- The shut-off element of a quarter-turn vacuum valve. It needs a straight bore of at least 18 mm.
- Two PTFE seats with a spherical face of 35 mm diameter touch it on opposite sides along the pipe, in a band from 21.5 to 25.5 mm across.
- The stem, square to the pipe, drives it with a tang 4.9 mm thick and 14 mm long. The tang's end is 14.5 mm from the ball's centre, and the stem's collar starts at 18 mm.
- When shut, up to 0.6 MPa must be able to push the ball along the pipe onto the far seat.
- When open, no gas may stay trapped round the ball.
- Drive torque is up to 9 N·m if it sticks.
- Water and alcohol vapour, 100 °C bake.
- Yearly need: 5,000.

Half of the seal is this surface, so the ball is turned from 316 bar, ground, then polished.

The bore is 20 mm. Its mouths are rounded to R0.5 so that they do not scrape the PTFE, which brings each mouth to 21.6 mm on the sphere, just at the seat's inner edge. A 22 mm bore would open the mouth to 23.7 mm and leave under 1 mm of sealing band when open.

The drive slot is milled 5 mm wide and open at both ends. It runs across the bore, so it lies along the pipe when shut and lets the ball slide on the tang. Its floor is 13.8 mm from the centre. That leaves 3.8 mm of metal over the bore and keeps the slot 1 mm outside the seats' band.

A 3 mm hole from the slot's floor to the bore lets the surrounding room pump out while the valve is open.

The part in FreeCAD (millimetres):

```python
"""Ball."""

import FreeCAD as App
import Part
from FreeCAD import Vector

BALL_D, PORT_D, MOUTH_R, VENT_D = 35, 20, 0.5, 3
SLOT_W, SLOT_H = 5, 13.8

ball = Part.makeSphere(BALL_D / 2)
ball = ball.cut(Part.makeCylinder(PORT_D / 2, 2 * BALL_D, Vector(0, 0, BALL_D), Vector(0, 0, -1)))
mouths = [e for e in ball.Edges if abs(e.CenterOfMass.z) > BALL_D / 4]
ball = ball.makeFillet(MOUTH_R, mouths)  # rounded mouths spare the seats

# the slot lies along the pipe when shut, so the ball floats
slot = Part.makeBox(BALL_D, BALL_D, SLOT_W, Vector(-BALL_D / 2, SLOT_H, -SLOT_W / 2))
ball = ball.cut(slot)

# the vent pumps out the body
vent = Part.makeCylinder(VENT_D / 2, BALL_D, Vector(0, 0, 0), Vector(0, 1, 0))
ball = ball.cut(vent)

result = ball
Part.show(result)
```
